- The electrode hangs by this part in its holder; it also covers the solder joints between sensing elements and cable.
- Below: a tube 12 mm across, glued in over 12 mm of its length. Elements stand 3 mm out of the tube, and joints and potting need at least 10 mm of height above it, 10 mm across.
- Above: a soft cable sleeve with a flange 10.6 mm across and 2 mm thick, which must be trapped inside, and a neck 9 mm across and 2.5 mm long that passes out through the top.
- Holder: a seat 16.7 mm across with a 12.4 mm hole in its floor. The cap drops in and rests on the floor.
- Load: the electrode's weight and a pull on the cable.
- Splashed and wiped, not immersed.
- One per electrode, 8,000 a year.

It is a stepped sleeve in ABS, injection moulded and drafted 0.5° outside. At its foot it is 16.5 mm across, 0.2 mm under the seat, so it drops in by its own weight. The lower end is a flat ring about 2 mm wide that rests on the seat's floor.

The bore gets narrower towards the top, so a single core pin forms all of it and pulls out downwards. The first 12 mm fit the tube, with 0.16 mm on the diameter for glue at the tight end, and stop it on a small step. Above that is a chamber about 10.8 mm across and 16.5 mm high. The sleeve's flange takes 2 mm of it and leaves 14.5 mm for joints and potting.

The top is 2.5 mm thick with an 8.7 mm hole. The 9 mm neck is pressed into it and the flange can't follow, so a pull on the cable ends in the cap. The part is 31 mm long, enough for a finger grip.

The model, in CadQuery:

```python
"""Electrode cap."""

from math import radians, tan
import cadquery as cq

FINE_DRAFT = 0.5
SHAFT_D = 12
CAP_D, CAP_L, CAP_TOP = 16.5, 31, 2.5
RELIEF_D = 9
CAP_LAP, CAP_BORE = 12, 10.8  # the tube's length in the cap, and the room above it for the solder joints


def turned(*profile):
    """A round part from its half section (r, z)."""
    return cq.Workplane("XZ").polyline(profile).close().revolve(360, (0, 0, 0), (0, 1, 0))


bore, ceiling, flare = SHAFT_D / 2 + 0.08, CAP_L - CAP_TOP, tan(radians(FINE_DRAFT))
cap = turned((bore + flare * CAP_LAP, 0), (CAP_D / 2, 0), (CAP_D / 2 - flare * CAP_L, CAP_L - 1), (6.5, CAP_L - 1), (6.5, CAP_L), (RELIEF_D / 2 - 0.15, CAP_L),
             (RELIEF_D / 2 - 0.15, ceiling), (CAP_BORE / 2, ceiling), (CAP_BORE / 2 + 0.15, CAP_LAP), (bore, CAP_LAP))
rims = [cap.edges("%CIRCLE").filter(lambda e: abs(e.Center().z - z) < 0.01).sort(lambda e: e.radius()).last().val() for z in (CAP_L - 1, CAP_L)]
cap = cap.newObject(rims).fillet(0.8)

result = cap
```
